We need the corner legs of a low towed stand that carries a robot arm. Measure from the centre of the leg's lower end.

- Below: a 10 mm castor plate. An M8 screw comes up on the axis and reaches 15 mm into the leg. The castor swivels 40 mm from the leg's axis, toward the next leg, and its wheel trails 30 mm behind the swivel.
- Above, at 247 mm: a rail. An M8 screw comes down on the axis and reaches 19 mm in.
- On the inner side: a 30 x 30 mm crossbar butts square, its axis at 190 mm. Its end has an M8 thread, 22 mm deep.
- On the side toward the next leg: angle brackets with M6 hammer nuts for 8 mm slots, at 48 and 229 mm.

In a hard stop two legs carry the whole 98.5 kg and a hold-down pull of 320 N, so count on 650 N each. Dry indoor use. The shop makes 120 a year.

Most connections here are end screws or slot nuts, so a stock 30 x 30 mm profile with 8 mm slots does most of the work. I take anodised 6063-T6, sawn to 247 mm.

The profile's 6.8 mm core is the tapping size for M8. Both ends are tapped 22 mm deep, which covers the 15 and 19 mm that the screws reach.

The crossbar is drawn on by a screw right through the leg at 190 mm. Its hole is 9 mm, counterbored to 14 mm from outside, down to the slot's floor at 9 mm. The head then sits inside the profile, and an M8 x 40 still reaches 40 − 21 = 19 mm into the crossbar.

At that hole about 300 mm² of section remains. The 650 N makes under 3 MPa in plain compression. In a hard stop the wheel stands up to 40 + 30 = 70 mm off the axis, so it also bends the leg, with 650 × 0.07 = 45.5 N m if the leg takes it all. On a section modulus of about 2400 mm³ that adds 19 MPa. 6063-T6 yields at 170 MPa or more, so the section follows from the connections and not from strength.

The model, in CadQuery:

```python
"""Leg."""

import cadquery as cq

TAP_DRILL = {3: 2.5, 4: 3.3, 5: 4.2, 6: 5, 8: 6.8}
CLEARANCE = {3: 3.4, 4: 4.5, 5: 5.5, 6: 6.6, 8: 9}
PROFILE, SLOT_W, SLOT_LIP, SLOT_ROOM, SLOT_DEEP = 30, 8.2, 2.1, 16.5, 9  # 30 x 30 profile, slot 8
DECK_T = 8
DECK_TOP = 395
RAIL_Z = DECK_TOP - DECK_T - PROFILE / 2
CROSSBAR_Z = 300
CASTOR_H = 100
SHOE_T = 10
LEG_FOOT = CASTOR_H + SHOE_T
LEG_L = RAIL_Z - PROFILE / 2 - LEG_FOOT


def profile(length):
    """A length of the slotted profile, standing on XY."""
    edge, lip, floor = PROFILE / 2, PROFILE / 2 - SLOT_LIP, PROFILE / 2 - SLOT_DEEP
    flank = [(edge, SLOT_W / 2), (lip, SLOT_W / 2), (lip, SLOT_ROOM / 2), (lip - 2.6, SLOT_ROOM / 2), (floor, SLOT_ROOM / 2 - (lip - 2.6 - floor))]
    slot = cq.Workplane("XY").polyline(flank + [(u, -v) for u, v in flank[::-1]]).close().extrude(length)
    body = cq.Workplane("XY").rect(PROFILE, PROFILE).extrude(length).edges("|Z").fillet(2)
    for i in range(4):
        body = body.cut(slot.rotate((0, 0, 0), (0, 0, 1), 90 * i))
    return body.cut(cq.Workplane("XY").circle(TAP_DRILL[8] / 2).extrude(length))


def through_profile(z):
    """Hole for the M8 screw that draws another profile's end against this one; the head sinks to the slot's floor."""
    side = cq.Workplane("YZ", origin=(PROFILE / 2, 0, z))
    return side.circle(CLEARANCE[8] / 2).extrude(-PROFILE).union(side.circle(14 / 2).extrude(-SLOT_DEEP))


# M8 end threads, 22 deep
foot_thread = cq.Workplane("XY").circle(8 / 2).extrude(22)
top_thread = cq.Workplane("XY").workplane(offset=LEG_L).circle(8 / 2).extrude(-22)

result = (
    profile(LEG_L)
    .cut(foot_thread)
    .cut(top_thread)
    .cut(through_profile(CROSSBAR_Z - LEG_FOOT))
)
```
